Behind a humanoid's spine we need one carrier for its electronics, which also spreads the drives' heat. Datum: trunk axis, y rearward, z up from the hips.

It fixes to the spine's rear slot, 6.2 wide, floor at y = 5.8, by two M4 screws from the front at z = 172 and 223. The pelvis fills the space below z = 150 as far as y = 20. A motor hangs down to z = 360.

It carries 21 drives (42 × 26, two M2.5 each, 35 × 15 apart diagonally), a 140 × 56 board (four M3, 112 × 48), a tilt sensor (two M2.5, 29 apart) and a resistor (two M3, 18.3 × 19.8 apart diagonally).

A panel closes its rear at y = 186 with M3 screws at z = 91, 130, 274 and 313. Behind the panel sit a 16 mm stop button at z = 294, 26 deep, and a 20 mm socket at z = 110, 22 deep. People hit the button forward with 100 N.

Harness clips take M4: at y 73, z 112 a through bolt and nut hold one on each face, at y 144, z 328 a screw in the plate's own thread holds one. Two a year.

One flat plate, standing edge-on, offers both faces to the drives and takes a blow on the stop button in its own plane, straight into the spine. It is 6 mm 6061-T6: that fits the 6.2 mm slot, conducts heat well and leaves room for threads in the edges. The outline is laser-cut, and all threads are drilled and tapped in a jig.

Fourteen drives sit on the left in two columns of seven and seven on the right, which leaves the right rear for board, sensor and resistor. Rows are 27.5 mm apart, 1.5 mm more than a drive's width. Drives back to back use opposite diagonals, so their screws never share a hole.

Two notches in the rear edge, 35 and 58 mm deep, clear the button and the socket with their leads. Three windows between the columns save about 50 g. Ears above and below carry the harness clips. The M4 threads in the front edge have only 1 mm of wall each side, so they must be drilled on centre.

CAD program (CadQuery, mm):

```python
"""Drive plate. Heat spreader for the servo drives; its front edge is screwed against the floor of the spine's rear slot."""

import math
import cadquery as cq

PITCH = {2: 0.4, 2.5: 0.45, 3: 0.5, 4: 0.7, 5: 0.8, 6: 1, 8: 1.25}
CLEAR = {2: 2.4, 2.5: 2.9, 3: 3.4, 4: 4.5, 5: 5.5, 6: 6.6}
PELVIS_TOP = 150
SOCKET_W = 40
SPINE = (30, 3.5, 6.2, 3, 9.2, 16, 5, 6, 1.1)
SPINE_SCREW_Z = 223
FIN_T, FIN_Y, FIN_Z, FIN_SCREWS_Z = 6, (SPINE[0] / 2 - SPINE[4], 186), (120, 320), (SPINE_SCREW_Z, 172)
FIN_FOOT, FIN_WINDOWS, WINDOWS_Y = (118, 86), ((160, 206), (212, 258), (272, 310)), (81, 105)
DRIVE_HOLE = (17.5, 7.5)
DRIVE_ROWS = 7
DRIVE_PITCH = 27.5
DRIVE_Y = (57, 129)
LEG_AISLE, ARM_AISLE = 86, 158  # the harness runs behind each column of drives
BOARD_AT = (122, 218)
BOARD_HOLES = [(u, v) for u in (-65, 47) for v in (24, -24)]
PANEL_SCREWS_Z = (91, 130, 274, 313)
STOP_Z = 294
INLET_Z = 110
STOP_D = 16
STOP_NOTCH = 35
INLET_D = 20
INLET_NOTCH = 58
TILT_AT = (176, 152)
TILT_HOLES = 29
RESISTOR_AT = (171, 250)
RESISTOR_HOLE = (9.15, 9.9)
RESISTOR_SCREWS = [(k * RESISTOR_HOLE[0], k * RESISTOR_HOLE[1]) for k in (1, -1)]

CLIP_TAB = 8
FIN_EAR = 16
CLIPS = {"leg root": (LEG_AISLE - CLIP_TAB - 5, FIN_Z[0] - FIN_EAR / 2),
         "arm root": (ARM_AISLE - CLIP_TAB - 6, FIN_Z[1] + FIN_EAR / 2)}  # y, z


def tapped(size, depth):
    """The room of a tapped blind hole from y = 0 toward +y."""
    core, end = round(size - PITCH[size], 1), depth + round(4 * PITCH[size])
    tip = end + core / 2 / math.tan(math.radians(70))
    return (cq.Workplane("XY")
            .polyline([(0, 0), (size / 2, 0), (size / 2, depth), (core / 2, depth), (core / 2, end), (0, tip)])
            .close()
            .revolve(360, (0, 0, 0), (0, 1, 0)))


def rounded_block(y, z, width, height, radius):
    """A block as thick as the plate, with rounded corners, centred at (y, z)."""
    return cq.Workplane("YZ", origin=(0, y, z)).box(width, height, FIN_T).edges("|X").fillet(radius)


PLATE_THREADS = [(y + v, z + u) for (y, z), spots in ((BOARD_AT, BOARD_HOLES), (RESISTOR_AT, RESISTOR_SCREWS)) for u, v in spots]


def module_screws():
    """Where the screws of the drives and of the tilt sensor go into the plate."""
    low = (FIN_Z[0] + FIN_Z[1] - (DRIVE_ROWS - 1) * DRIVE_PITCH) / 2
    # fourteen drives on the left of the plate, seven on its right
    drives = [(DRIVE_Y[column] - k * DRIVE_HOLE[0], low + row * DRIVE_PITCH - s * k * DRIVE_HOLE[1])
              for s, column in ((1, 0), (-1, 0), (1, 1)) for row in range(DRIVE_ROWS) for k in (1, -1)]
    return drives + [(TILT_AT[0], TILT_AT[1] + k * TILT_HOLES / 2) for k in (1, -1)]


(ahead, behind), (low, high) = FIN_Y, FIN_Z
socket_y, socket_z = SOCKET_W / 2 + 1, PELVIS_TOP + 2
plate = (
    cq.Workplane("YZ")
    .polyline([(ahead, socket_z), (socket_y, socket_z), (socket_y, low), (FIN_FOOT[0], low), FIN_FOOT,
               (behind, FIN_FOOT[1]), (behind, high), (ahead, high)])
    .close()
    .extrude(FIN_T / 2, both=True)
)
for y, z, radius in ((socket_y, socket_z, 3.2), (FIN_FOOT[0], low, 6), (*FIN_FOOT, 12)):
    plate = plate.edges(cq.selectors.NearestToPointSelector((0, y, z))).fillet(radius)

face = cq.Workplane("YZ", origin=(FIN_T / 2, 0, 0))
for name, edge, hole in (("leg root", low, CLEAR[4]), ("arm root", high, 4)):  # ears for the clips
    y, z = CLIPS[name]
    plate = plate.union(rounded_block(y + 6, edge, 26, 2 * FIN_EAR, 4))
    plate = plate.copyWorkplane(face).pushPoints([(y, z)]).hole(hole)
for z, d, deep in ((STOP_Z, STOP_D, STOP_NOTCH), (INLET_Z, INLET_D, INLET_NOTCH)):
    plate = plate.cut(rounded_block(behind, z, 2 * deep, d + 8, 5))
for bottom, top in FIN_WINDOWS:
    plate = plate.cut(rounded_block(sum(WINDOWS_Y) / 2, (bottom + top) / 2, WINDOWS_Y[1] - WINDOWS_Y[0], top - bottom, 5))

plate = plate.copyWorkplane(face).pushPoints(module_screws()).hole(2.5)
plate = plate.copyWorkplane(face).pushPoints(PLATE_THREADS).hole(3)
for z in FIN_SCREWS_Z:
    plate = plate.cut(tapped(4, 9).translate((0, ahead, z)))
for z in PANEL_SCREWS_Z:
    plate = plate.cut(tapped(3, 7).rotate((0, 0, 0), (0, 0, 1), 180).translate((0, behind, z)))

result = plate
```
